On a refrigerant service cart the storage tank stands upright in a cradle on a scale. Wanted is the cradle's wall. Heights are from the underside of the cradle's base.

- **Base:** a steel disc, 219.6 mm across and 4.76 mm thick, which fills the foot of the wall.
- **Tank:** 219 mm across. Its straight side begins 67 mm up. It is lowered in from above and must then be held without play.
- **Clamp band:** a split steel ring, 223 mm outside, which stands on the wall's top edge at 127 mm and is fixed to it. Its split faces the rear. When it is tightened, one end is drawn round the tank, and the wall must follow.
- **Load:** with the cart tipped back by 24°, the full tank of about 17 kg leans rearward on wall and band with about 85 N.
- **Place:** oily workshop floors, 5 to 35 °C.
- **Number:** 2,000 a year.

The wall has two tasks that conflict: stiff at the foot, where it meets the base, and yielding at the top, where the band tightens. One sheet does both, because a slit parts it.

The slit is 2 mm high, starts 44 mm up and runs 150° round from the seam. Below it the seam is welded, which makes a closed ring round the base disc. Above it the seam is open by 3 mm, and the sheet is a flap that moves with the end of the band. The slit lies below the tank's straight side, so the flap grips the straight side from 67 to 127 mm.

The bore is 219.6 mm, which leaves 0.3 mm all round to lower the tank in. Taking that up shortens the circumference by 2π × 0.3 = 1.9 mm, less than the gap.

S235 sheet, 1.9 mm thick, is laser-cut with its slit and then rolled. It welds readily to the base and band, and is coated against rust.

CAD program (CadQuery, mm):

```python
"""Cradle sleeve. Rolled and seam-welded at its foot; above the slit, a flap is drawn round the tank."""

import cadquery as cq

FLOOR_T = 1.9
SEAM = 0.2
TANK_R = 109.5
CRADLE_R = TANK_R + 0.3
CRADLE_H = 127
CRADLE_RING = 44
FLAP_ANGLE = 150

outside = CRADLE_R + FLOOR_T

seam = (
    cq.Workplane("XY", origin=(-SEAM / 2, -outside, 0))
    .box(SEAM, outside, CRADLE_H, centered=False)
)
gap = (
    cq.Workplane("XY", origin=(-3, -outside, CRADLE_RING))
    .box(3, outside, CRADLE_H - CRADLE_RING, centered=False)
)
slit = (
    cq.Workplane("YZ")
    .polyline([(-r, z) for r, z in ((100, CRADLE_RING), (120, CRADLE_RING), (120, CRADLE_RING + 2), (100, CRADLE_RING + 2))])
    .close()
    .revolve(FLAP_ANGLE, (0, 0, 0), (0, -1, 0))
)

sleeve = (
    cq.Workplane("XY")
    .circle(outside)
    .circle(CRADLE_R)
    .extrude(CRADLE_H)
    .cut(seam)
    .cut(gap)
    .cut(slit)
)

result = sleeve
```
